- Trough of a grill's water pan: floor, front and rear. It catches fat in at least 15 litres of water and draws out to the front.
- Datum: underside of the front wall's foot, at mid-length; y to the rear, z up. Sizes in mm.
- Flat end plates, 484 x 55 and 1.2 thick, close it; their outer faces are 988 apart. They slide on runners at z = 0.
- A rear stop is at y = 484. Catches above the tail have their lower edges at z = 64.5 and must hold the rear wall when the pan is drawn, yet let a level pan pass.
- A drain spigot, 22 across, enters the front at z = 22. Its cap is 32 across and reaches y = -41.
- The cap's chain needs an anchor.
- The front is the handhold; the faces of the cart's legs are at y = -40, that of the firebox above at y = -44.5.
- Load 200 N. Fat, salt, detergent. 1,200 a year.

Fifteen litres on this floor stand 32 mm deep. A 55 mm front leaves 22 mm for sloshing. The rear wall is higher, 63 mm: it passes 1.5 mm under the catches when level, and meets them as soon as the tail lifts.

Floor, walls and lip are one 1.2 mm sheet of stainless 304, laser cut and folded, so only the ends and the drain spigot need welding. The lip is folded before the walls.

The lip reaches 38 mm forward and turns down 16 mm. It gives the fingers a hold, stiffens the front, and clears the drain cap by 1 mm. A 4.5 mm hole in it takes the chain.

Between the runners each long wall carries half the load: 100 N x 986 mm / 8 = 12 Nm, about 27 MPa in the front wall alone, at the drain hole.

The 22.2 mm drain hole sits above the floor, so some water stays and has to be poured off.

The model, in FreeCAD:

```python
"""Water pan. Floor, long walls and front lip in one; the origin is under the middle of the front wall."""

import FreeCAD as App
import Part
from FreeCAD import Vector

T = 1.2
PAN_X = 494
PAN_FRONT = -249
PAN_REAR = 235
PAN_HIGH = 55
PAN_LIP = 38
PAN_LIP_DROP = 16
PAN_BACK = 63                                   # the rear wall's height; it runs under the catches
DRAIN_RISE = 22
SPIGOT = (22, 2.5)
CHAIN_HOLE = (-51, 43.5)


def round_bends(body, corners, r):
    """Rounds the long edges that pass through the given (y, z) corners."""
    edges = [
        min(body.Edges, key=lambda e: e.CenterOfMass.distanceToPoint(Vector(0, y, z)))
        for y, z in corners
    ]
    return body.makeFillet(r, edges)


def pierce(body, plane, d, point, reach=4):
    """Cuts a hole through the sheet that lies at the plane."""
    x, z = point
    return body.cut(Part.makeCylinder(d / 2, 2 * reach, Vector(x, plane - reach, z), Vector(0, 1, 0)))


depth = PAN_REAR - PAN_FRONT
inside = [(T - PAN_LIP, PAN_HIGH - T), (0, PAN_HIGH - T), (T, T), (depth - T, T)]
outside = [(-PAN_LIP, PAN_HIGH), (T, PAN_HIGH), (0, 0), (depth, 0)]
lip_end = PAN_HIGH - PAN_LIP_DROP

profile = [
    (T - PAN_LIP, lip_end), *inside[:2], *outside[2:], (depth, PAN_BACK),
    (depth - T, PAN_BACK), *reversed(inside[2:]), *reversed(outside[:2]), (-PAN_LIP, lip_end),
]
points = [Vector(T - PAN_X, y, z) for y, z in profile]
pan = Part.Face(Part.makePolygon(points + points[:1])).extrude(Vector(2 * (PAN_X - T), 0, 0))
pan = round_bends(pan, inside, T)
pan = round_bends(pan, outside, 2 * T)

pan = pierce(pan, 0, SPIGOT[0] + 0.2, (0, DRAIN_RISE))
pan = pierce(pan, -PAN_LIP, 4.5, CHAIN_HOLE)

result = pan
Part.show(result)
```
